Two stringers (Y ±53 to ±63, tops at Z 70) and two thin walls (Y ±182 to ±184, tops at Z 174) run forward through a small boat's hull and end at X 1,500, where a cross wall must close them off and dam the flotation foam poured on both sides of it to Z 174. The hull there is a 3.6 mm ASA forming that narrows toward the bow; just ahead of that plane its inner face has a floor about 158 mm wide at Z 39, a bottom that climbs over two small spray rails to chines at Y ±218, Z 127, and sides that reach Y ±226 at Z 174, all straying by a little over 1 mm. Slams reach 13 kPa on the bottom, the space may be wet, and 12 are needed a year.

The wall has to be tight while the foam is liquid, so it is one plate without any opening. ASA bonds to the hull and expands with it.

It is 6 mm thick, which gives the adhesive a broad edge to hold and the four lengthwise members a firm face to end on.

The plate is routed, as ASA melts under a laser and gives off hydrogen cyanide. Routing leaves square edges, while the hull narrows forward. I therefore take the outline at the forward face, where the room is smallest; the aft edge then has more gap, about 3 mm at the floor and almost 4 mm at the sides, which the adhesive has to fill. Along floor, bottom and sides, the plate stays 2 mm inside the skin, so the bead of adhesive absorbs the forming's error. The outline follows the spray rails, which keeps that bead even. The top edge is level at Z 174, and the foam is trimmed to it.

CAD program (FreeCAD, mm):

```python
"""Bow bulkhead. Ends the stringers and wing walls, and dams the foam.

Drawn lying flat: x is the boat's Y, y is its Z, and z runs forward from the aft face at X 1,500.
"""

import math
import FreeCAD as App
import Part
from FreeCAD import Vector

LENGTH = 1850
KNUCKLE = 190  # hull and deck are bonded at this level
SKIN = 3.6
DRAFT = 3  # degrees, of topsides and transom
CHINE_BLEND = 10
BREADTH = [(0, 316, 0), (620, 321, 230), (1250, 293, 130), (1610, 213, 190), (LENGTH, 78, 0)]
CHINE_Z = [(0, 92, 0), (800, 94, 300), (1440, 111, 240), (LENGTH, 174, 0)]
CHINE_TUCK = [(0, 0, 0), (1220, 0, 100), (1650, 20, 100), (LENGTH, 60, 0)]  # the topsides flare toward the bow
VEE_Z = [(0, -29, 0), (900, -31, 300), (1500, -26, 200), (LENGTH, 90, 0)]  # where the bottom panels would meet
RAILS, RAIL_STEP, RAIL_W = (0.53, 0.76), 7, 7  # spray rails, as shares of the chine's breadth
PAD = [(0, 0, 0), (1230, 0, 230), (1645, 52, 170), (LENGTH, KNUCKLE, 0)]  # raked stem
GLUE = 2  # the bond line of all that is fitted to the inner face of a forming, which strays by more than 1
BULKHEAD_T = 6
BOW_BULKHEAD_X = 1500
FOAM_TOP = 174


def tan(degrees):
    return math.tan(math.radians(degrees))


def both_hands(points):
    return [*points, *((-x, y, *rest) for x, y, *rest in reversed(points) if x)]


def shape(points):
    """A polygon of (x, y, corner radius)."""
    corners = []
    for before, (x, y, r), after in zip([points[-1], *points], points, [*points[1:], points[0]]):
        corner = Vector(x, y, 0)
        if not r:
            corners.append((corner, None, corner))
            continue
        back = (Vector(before[0], before[1], 0) - corner).normalize()
        ahead = (Vector(after[0], after[1], 0) - corner).normalize()
        half = back.getAngle(ahead) / 2
        reach = r / math.tan(half)
        middle = corner + (back + ahead).normalize() * (r / math.sin(half) - r)
        corners.append((corner + back * reach, middle, corner + ahead * reach))
    edges = []
    for (start, middle, end), following in zip(corners, [*corners[1:], corners[0]]):
        if middle:
            edges.append(Part.Arc(start, middle, end).toShape())
        edges.append(Part.LineSegment(end, following[0]).toShape())
    return Part.Face(Part.Wire(edges))


def fair(line, x):
    """A line's value at x: straight between its corners, a parabola round each."""
    slopes = [(b[1] - a[1]) / (b[0] - a[0]) for a, b in zip(line, line[1:])]
    value = line[0][1] + slopes[0] * (x - line[0][0])
    for (corner, _, r), before, after in zip(line[1:], slopes, slopes[1:]):
        d = x - corner
        value += (after - before) * (0 if d <= -r else d if d >= r else (d + r) ** 2 / (4 * r))
    return value


def topside(x, z):
    """Half breadth of the hull's side at height z."""
    drop = KNUCKLE - z
    return fair(BREADTH, x) - drop * tan(DRAFT) - fair(CHINE_TUCK, x) * drop / 90


def hull_offsets(x):
    """Half section from the keel round to above the knuckle: y, z and the length of each corner's blend."""
    vee, chine_z = fair(VEE_Z, x), fair(CHINE_Z, x)
    chine_y = topside(x, chine_z)
    rise = (chine_z - vee) / chine_y
    points = [(0, vee + 12 * rise, 0), (12, vee + 12 * rise, 3)]
    for share in RAILS:
        y = share * chine_y
        points += [(y, vee + rise * y - RAIL_STEP * 0.7, 6), (y + RAIL_W, vee + rise * (y + RAIL_W) + RAIL_STEP * 0.3, 6)]
    return [*points, (chine_y, chine_z, CHINE_BLEND), (topside(x, KNUCKLE + 30), KNUCKLE + 30, 0)]


def inward(offsets, x, wall):
    """The half section moved in by a wall that is measured square to the surface."""
    here, ahead = offsets(x), offsets(x + 1)
    ways = [Vector(b[0] - a[0], b[1] - a[1], 0).normalize() for a, b in zip(here, here[1:])]
    out = []
    for k, (y, z, blend) in enumerate(here):
        a, b = ways[max(k - 1, 0)], ways[min(k, len(ways) - 1)]
        normals = [Vector(-w.y, w.x, 0) for w in (a, b)]
        drift = Vector(ahead[k][0] - y, ahead[k][1] - z, 0)
        depth = wall * sum(math.hypot(1, n.dot(drift)) for n in normals) / 2
        p = Vector(y, z, 0) + (normals[0] + normals[1]) * (depth / (1 + a.dot(b)))
        out.append((p.x, p.y, blend, depth * a.cross(b).z / (1 + a.dot(b))))
    lengths = [math.dist(a[:2], b[:2]) for a, b in zip(here, here[1:])]
    return [(y, z, blend and max(min(blend, 0.45 * lengths[k - 1], 0.45 * lengths[k]) - turn, 1)) for k, (y, z, blend, turn) in enumerate(out)]


def above_pad(x, wall):
    """The height of a face that lies that far inside keel pad and stem."""
    return fair(PAD, x) + wall * math.hypot(1, fair(PAD, x + 1) - fair(PAD, x))


def inside_hull(x, glue=GLUE):
    """The half section inside the skin and its bond line at x, from the keel pad to the top of the foam."""
    count = len(hull_offsets(x))
    points = [inward(hull_offsets, x - (KNUCKLE - hull_offsets(x)[k][1]) * tan(DRAFT), SKIN + glue)[k] for k in range(1, count)]
    slopes = [math.degrees(math.atan2(b[1] - a[1], b[0] - a[0])) for a, b in zip(points, points[1:])]
    turns = [after - before for before, after in zip(slopes, slopes[1:])]
    cut = lambda a, b, z: (a[0] + (b[0] - a[0]) * (z - a[1]) / (b[1] - a[1]), z)
    return [(*cut(*points[:2], above_pad(x, SKIN + glue)), 0), *((y, z, blend / tan(abs(turn) / 2) * (1.2 if turn > 0 else 0.6)) for (y, z, blend), turn in zip(points[1:], turns)), (*cut(*points[-2:], FOAM_TOP), 0)]


result = shape(both_hands(inside_hull(BOW_BULKHEAD_X + BULKHEAD_T))).extrude(Vector(0, 0, BULKHEAD_T))
Part.show(result)
```
